Fixed housing of an outrunner drone motor. Heights from the arm's face, angles from the lead exit.
- Arm: four M4 screws, 30 mm circle, at 45°, entering up to 6.
- Lower bearing 19 x 6, at 2.5 to 8.5; takes 44 N upward.
- Upper bearing 15 x 5, at 22 to 27; its outer ring slides on a 14.8 mm spring stack 1.2 high.
- A spacer with an 11.2 mm rim drops in between them from above.
- Stator core: bore 21, flat 10 from the axis at 20°, underside at 10.5, 12 long; torque 0.84 N m.
- Coil ends reach down to 7 and need cooling air from below.
- Wire joints 3.4 thick, centred at height 4.6: two at 25°, 19.5 and 23 from the axis, and one at -25°, 23 from it.
- Lead boot: window 10.6 x 4.8 centred at 4.6, entered from above through a 9.6 notch.
- Bell, 60.7 across, turns above 9.5.
- Outdoors, seats up to 100 K warmer than at assembly; 3,000 a year.

Both bearings and the core must share one axis, so I make cup and bearing tube in one piece, turned from 6061-T6 bar, then milled and anodised with the seats masked. The tube is 20.95 across with a flat at 9.95, which leaves a glue film under the core; a 22 mm shoulder sets its height.

The lower seat is 18.985 and ends at a step that takes the thrust. Heated by 100 K it outgrows the bearing by about 0.02, so it also gets retaining compound. The upper seat is 15.01, to let the ring slide. The ledge under its spring has an 11.8 bore, in which the spacer's rim comes to rest, at 19.5 to 20.5; this keeps the spacer in line for the shaft.

A pad 5 thick gives the M4 screws their thread; the floor elsewhere is 1.8. A flat on the pad at 17.6 makes room for the two joints at 25°. Four 13 mm vents between the screws and three slots of 28 x 4.8 in the cone feed air to the coils. The boot's window has corners of 0.5, since milling can't leave them sharp: a 1 mm cutter makes them, and they end just at the edges of the 0.5 lips that hold the boot down. The rim ends at 9, which is 0.5 below the bell.

The model, in build123d:

```python
"""Base."""

from math import radians, tan
from build123d import *

BODY_D = 60.7
SHAFT_D = 6
EDGE = 0.3  # broken edges and small lead-ins
LEAD_IN = 0.5
M4 = 4
LOWER_BEARING = (SHAFT_D, 19, 6, 10.2, 14.6)  # 626-2Z/C3
UPPER_BEARING = (SHAFT_D, 15, 5, 8.9, 12)  # 696-2Z/C3
SEAT_TIGHT = 0.015  # N7: the lower bearing is pressed against the end of its seat, and locates the rotor
SEAT_PLAY = 0.01  # H6, greased: the upper bearing's outer ring slides
LOWER_Z = 2.5
UPPER_Z = 22
WAVE_H = 1
WAVE_SEAT_T = 0.2
STEP_Z = UPPER_Z - WAVE_H - WAVE_SEAT_T
SPACER_Z = LOWER_Z + LOWER_BEARING[2]
FACE_D, FACE_R, BASE_H = 52, 0.8, 9
RIM_D, RIM_BORE = 60.2, 57.8
FLOOR_T, PAD_D, PAD_T, CUP_SLOPE = 1.8, 38, 5, 30  # the pad gives the mounting screws their thread; they may enter 6
MOUNT_PCD, MOUNT_ANGLE = 30, 45  # 4 x M4 on a circle of 30, the pattern of multirotor arms of this class
VENTS, VENT_D, VENT_PCD = 4, 13, 36.5
SLOT_L, SLOT_W, SLOT_Z, SLOT_FLOOR = 28, 4.8, 4.6, 21  # SLOT_FLOOR: the slots reach in to this distance from the shaft
WINDOW_W, NOTCH_W = 10.6, 9.6  # the boot's window opens to the rim by a narrower notch, whose lips hold the boot down
WINDOW_R = 0.5  # for a 1 mm cutter; a larger radius would run past the lips' edges
PAD_FLAT = 17.6  # makes room for two joints side by side
SHOULDER_D, TUBE_D, TUBE_H = 22, 20.95, UPPER_Z + UPPER_BEARING[2]
TUBE_BORE, STEP_D, STEP_T = 17.5, 11.8, 1.5
TUBE_FLAT = 9.95  # clocks the laminations
TOOTH_ANGLE = 20
CORE_Z = 10.5
JOINT_ANGLE = 25  # they lie square to this radius
WALL_FOOT = RIM_BORE / 2 - (BASE_H - FLOOR_T) * tan(radians(CUP_SLOPE))


def corners(sketch, *points):
    """The corners of a sketch that lie nearest to the given points."""
    return [sketch.vertices().sort_by_distance((*p, 0))[0] for p in points]


lower, upper = (LOWER_BEARING[1] - SEAT_TIGHT) / 2, (UPPER_BEARING[1] + SEAT_PLAY) / 2
with BuildPart() as base:
    with BuildSketch(Plane.XZ) as half:
        Polygon(
            (lower, 0), (FACE_D / 2, 0), (RIM_D / 2, BASE_H), (RIM_BORE / 2, BASE_H), (WALL_FOOT, FLOOR_T), (PAD_D / 2, FLOOR_T), (PAD_D / 2, PAD_T),
            (SHOULDER_D / 2, PAD_T), (SHOULDER_D / 2, CORE_Z), (TUBE_D / 2, CORE_Z), (TUBE_D / 2, TUBE_H),
            (upper, TUBE_H), (upper, STEP_Z), (STEP_D / 2, STEP_Z), (STEP_D / 2, STEP_Z - STEP_T),
            (TUBE_BORE / 2, STEP_Z - STEP_T), (TUBE_BORE / 2, SPACER_Z), (lower, SPACER_Z), align=None)
        fillet(corners(half, (FACE_D / 2, 0)), FACE_R)
        chamfer(corners(half, (TUBE_D / 2, TUBE_H)), LEAD_IN)
        chamfer(corners(half, (lower, 0), (upper, TUBE_H)), EDGE)
    revolve(axis=Axis.Z)
    # Vents and mounting holes
    with BuildSketch():
        with PolarLocations(VENT_PCD / 2, VENTS):
            Circle(VENT_D / 2)
        with PolarLocations(MOUNT_PCD / 2, VENTS, MOUNT_ANGLE):
            Circle(M4 / 2)
    extrude(amount=PAD_T, mode=Mode.SUBTRACT)
    # Three rim slots
    for k in range(1, VENTS):
        with BuildSketch(Plane.YZ.rotated((0, 0, k * 360 / VENTS)).offset(SLOT_FLOOR)):
            with Locations((0, SLOT_Z)):
                SlotOverall(SLOT_L, SLOT_W)
        extrude(amount=BODY_D / 2 - SLOT_FLOOR, mode=Mode.SUBTRACT)
    # The boot's window in the fourth place, with its notch and lead-ins
    with BuildSketch(Plane.YZ.offset(SLOT_FLOOR)):
        Polygon((0, SLOT_Z), (NOTCH_W / 2, SLOT_Z), (NOTCH_W / 2, BASE_H - LEAD_IN), (NOTCH_W / 2 + LEAD_IN, BASE_H), (0, BASE_H), align=None)
        mirror(about=Plane.YZ)
        with Locations((0, SLOT_Z)):
            RectangleRounded(WINDOW_W, SLOT_W, WINDOW_R)
    extrude(amount=BODY_D / 2 - SLOT_FLOOR, mode=Mode.SUBTRACT)
    # Flat on the pad, beside the two joints
    with BuildSketch(Plane.XY.offset(FLOOR_T).rotated((0, 0, JOINT_ANGLE))):
        Circle(PAD_D / 2 + EDGE)
        split(bisect_by=Plane.YZ.offset(PAD_FLAT))
    extrude(amount=PAD_T - FLOOR_T, mode=Mode.SUBTRACT)
    # Flat for the laminations
    with Locations(Rot(0, 0, TOOTH_ANGLE) * Pos(TUBE_FLAT, 0, CORE_Z)):
        Box(TUBE_D, TUBE_D, TUBE_H, align=(Align.MIN, Align.CENTER, Align.MIN), mode=Mode.SUBTRACT)

result = base.part
```
